The long middle of a painting robot's forearm joins two turned aluminium end pieces, whose facing shoulders stand 1,035 mm apart and whose spigots, 86.9 mm across and 8 mm long, point toward each other. It must take a peak bending moment of 2,900 N m and carry 22 kg at its front end with little sag, while an 80 mm drive tube turns inside it. It is moved at high speed, so mass counts; 100 are needed a year.

Low mass, and end pieces of aluminium, point to a 6061-T6 tube that can be welded to both. The drive tube needs more than 80 mm inside. A drawn tube of 100 mm with an 8 mm wall has an 84 mm bore and leaves 2 mm all round.

It is sawn square to 1,035 mm. Each end is counterbored to 87 mm, 9 mm deep, so the spigots centre the pieces with 0.1 mm of play and back the weld from inside.

The counterbore leaves a 6.5 mm wall and a section modulus of 41,900 mm³. There the peak moment gives 69 MPa, below the roughly 115 MPa yield of 6061 softened by welding. The 22 kg bends the tube by about 0.5 mm: 216 × 1,035³ / (3 × 69,000 × 2.46 × 10⁶).

The part in build123d (millimetres):

```python
"""Forearm tube."""

import math
from build123d import *

WRIST_X = 1440
DRILL_POINT = 140
JIG_POINT = 118
FRONT_INNER = 152
FRONT_OUTER = 186
FOREARM_TUBE = (100, 8)
WELD_SOCKET = (87, 9)
ROOT_LONG = 84
NOSE_BACK = 135


def corners(profile):
    """A profile of (radius, z); a third number is a chamfer at that corner."""
    points = []
    for k, (r, z, *chamfer) in enumerate(profile):
        for other in (profile[k - 1], profile[(k + 1) % len(profile)]) if chamfer else ():
            share = chamfer[0] / math.dist((r, z), other[:2])
            points.append((r + (other[0] - r) * share, z + (other[1] - z) * share))
        points += [] if chamfer else [(r, z)]
    return points


def half_section(profile):
    return Face(Wire.make_polygon([(r, 0, z) for r, z in corners(profile)]))


def spun(profile):
    return Solid.revolve(half_section(profile), 360, Axis.Z)


def drilled(d, depth, point=DRILL_POINT):
    """A blind hole that runs down from z = 0 and ends in the drill's point."""
    return spun([(0, 0), (d / 2, 0), (d / 2, -depth), (0, -depth - d / 2 / math.tan(math.radians(point / 2)))])


def up(z):
    return Pos(0, 0, z)


def down(z):
    """The place at height z from which a hole or a screw runs upward."""
    return Pos(0, 0, z) * Rot(180, 0, 0)


WRIST_Z = WRIST_X - FRONT_INNER
FRONT_THICK = FRONT_OUTER - FRONT_INNER
FOREARM_LONG = WRIST_Z - NOSE_BACK - FRONT_THICK - ROOT_LONG


def round_tube(size, length):
    with BuildPart() as tube:
        with BuildSketch():
            Circle(size[0] / 2)
            Circle(size[0] / 2 - size[1], mode=Mode.SUBTRACT)
        extrude(amount=length)
    return tube.part


FOREARM_ENDS = (down(0), up(FOREARM_LONG))

with BuildPart() as tube:
    add(round_tube(FOREARM_TUBE, FOREARM_LONG))
    with Locations(*FOREARM_ENDS):
        add(drilled(*WELD_SOCKET, JIG_POINT), mode=Mode.SUBTRACT)

result = tube.part
```
